Each leg of a walking robot swings 35° either way about a vertical pin fixed in the body's 8 mm bottom plate, and this is that pin. Taking the plate's underside as zero, there is a 10 mm bore through the plate with four M4 threads round it on a 20 circle, and above it a 608 bearing, bore 8, from 11 to 18 mm up, inside a holder with a 19 mm opening. The pin takes 310 N sideways but must not load the bearing endways. It has to come out from below with the body closed; there is 25 mm of room under the plate and 10 mm above the bearing. Dry use, six a year.

Removal from below calls for a flange under the plate, with the pin standing on it. I turn both in one piece from free-cutting steel, so journal and pilot are concentric.

The flange is 30 across and 4 thick, with four 4.5 mm holes for M4 screws. A 9.95 mm pilot fits the plate's bore and takes the side load off the screws. It ends in a shoulder 10.2 mm up, 0.8 mm short of the bearing, so the pin can't push the bearing endways. The journal is 7.97 mm and slides into the inner ring by hand. It runs to 19.3 mm, past the bearing's far face, with a 0.5 mm chamfer to lead it in.

The journal is weakest at the shoulder, 4.3 mm from the bearing's middle: 310 × 4.3 / 49.7 = 27 MPa. The pilot has play in the bore, so the pin as a whole bends most at the flange, 14.5 mm from the bearing's middle: 310 × 14.5 / 96.7 = 46 MPa. Both are low for this steel.

The model, in CadQuery:

```python
"""Hip axle."""

import cadquery as cq

PLATE_T = 8
GAP = 114  # between the body's bottom and top plates
CLEAR = {3: 3.4, 4: 4.5, 5: 5.5, 6: 6.6, 8: 9, 10: 11}
HORN_FACE = 42
SHEET = 3  # and bend radius
CHANNEL_W = 68
PIVOT_GAP = GAP - CHANNEL_W - HORN_FACE
BEARING_BORE = 8
BEARING_W = 7
HOLDER_T = 3
BEARING_Z = SHEET + HOLDER_T - BEARING_W
AXLE_FLANGE, AXLE_FLANGE_T, AXLE_CIRCLE = 30, 4, 20
AXLE_FLOAT = 0.8  # from its shoulder to the bearing, so that the pin never loads it endways
AXLE_PILOT, PILOT_PLAY, JOURNAL_PLAY, LEAD_IN = 10, 0.05, 0.03, 0.5


def axle_profile(plate):
    """From the journal's tip to the flange's back; the flange bears on z = 0."""
    shoulder, c = plate + PIVOT_GAP + BEARING_Z - AXLE_FLOAT, LEAD_IN
    tip, journal, pilot, rim = shoulder + BEARING_W + 2 * AXLE_FLOAT + c, (BEARING_BORE - JOURNAL_PLAY) / 2, (AXLE_PILOT - PILOT_PLAY) / 2, AXLE_FLANGE / 2
    return [(0, tip), (journal - c, tip), (journal, tip - c), (journal, shoulder), (pilot - 0.3, shoulder), (pilot, shoulder - 0.3), (pilot, 0), (rim, 0), (rim, c - AXLE_FLANGE_T), (rim - c, -AXLE_FLANGE_T), (0, -AXLE_FLANGE_T)]


plate = PLATE_T

pin = (
    cq.Workplane("XZ")
    .polyline(axle_profile(plate))
    .close()
    .revolve(360, (0, 0, 0), (0, 1, 0))
    .copyWorkplane(cq.Workplane("XY"))
    .polarArray(AXLE_CIRCLE / 2, 0, 360, 4)
    .hole(CLEAR[4])
)

result = pin
```
